Two gas lines enter the back of a vacuum oven's chamber, one to the pump and one for nitrogen. Each needs a connection that is permanently tight on the chamber but lets the tube come off. We need 600 a year.

Datum: outer face of the chamber's back, a 5 mm stainless 304 plate with an 8.2 mm hole for each line. Inside, nothing should stand out from the wall.

The tube is 6 x 1 mm stainless and arrives square to the plate. It is held by a cutting ring and an M10x1 nut to ISO 8434-1, series LL. The nut is 12 mm long, engages 7 mm of thread and ends 5 mm beyond the connection's mouth. The nearest tube starts to bend 34 mm behind the plate, and the nut must come free before it gets there.

Service is 1 mbar absolute to 34 kPa over atmosphere, with water vapour and traces of solvent, at up to about 280 °C.

One end is for good and the other comes apart, so I turn a single piece from 304 bar. It welds to the 304 back plate and is passivated with the chamber.

An 8 mm spigot, 5 mm long, fills the plate's hole and ends flush inside. The 11 mm body behind it stops on the outer face and sets the depth for welding.

The outer end is cut to the fitting's standard: M10x1 over 8 mm, a 24° cone with a 7.5 mm mouth, and a tube stop 5.5 mm deep. The cutting ring seals metal to metal, so no rubber sits in the heat. The bore is 4 mm, the same as the tube's, and adds no narrow place to the pump line.

The mouth stands 21 mm behind the plate. A tightened nut then ends at 26 mm, which leaves 8 mm of straight tube before the bend. That is enough to draw it off its 7 mm of thread.

The model, in CadQuery:

```python
"""Chamber stub."""

import math
import cadquery as cq

WALL = 5
STUB_L = 21
STUB_D = 11
STUB_SPIGOT = 8
TUBE_D = 6
NIPPLE_D, NIPPLE_L, NIPPLE_THREAD, NIPPLE_RELIEF = 10, 10, 8, 8.6  # compression ends for 6 mm tube, M10x1, ISO 8434-1 series LL
SOCKET, SOCKET_D, SOCKET_MOUTH = 5.5, TUBE_D + 0.1, 7.5  # their tube stop and 24 degree cone
SOCKET_CONE = (SOCKET_MOUTH - SOCKET_D) / 2 / math.tan(math.radians(12))
SEAT_D = 4


def nipple():
    """Compression end for 6 mm tube, M10x1, with a 24 degree seat; its mouth is on z = 0."""
    r, relief, socket = NIPPLE_D / 2, NIPPLE_RELIEF / 2, SOCKET_D / 2
    return (
        cq.Workplane("XZ")
        .polyline([(SOCKET_MOUTH / 2, 0), (relief, 0), (r, relief - r), (r, -NIPPLE_THREAD), (relief, -NIPPLE_THREAD), (relief, -NIPPLE_L),
                   (SEAT_D / 2, -NIPPLE_L), (SEAT_D / 2, -SOCKET), (socket, -SOCKET), (socket, -SOCKET_CONE)])
        .close()
        .revolve(360, (0, 0), (0, 1))
    )


stub = (
    cq.Workplane("XY")
    .circle(STUB_D / 2)
    .extrude(STUB_L - NIPPLE_L)
    .faces("<Z")
    .workplane()
    .circle(STUB_SPIGOT / 2)
    .extrude(WALL)
    .faces("<Z")
    .workplane()
    .hole(SEAT_D)
    .union(nipple().translate((0, 0, STUB_L)), clean=False)
)

result = stub
```
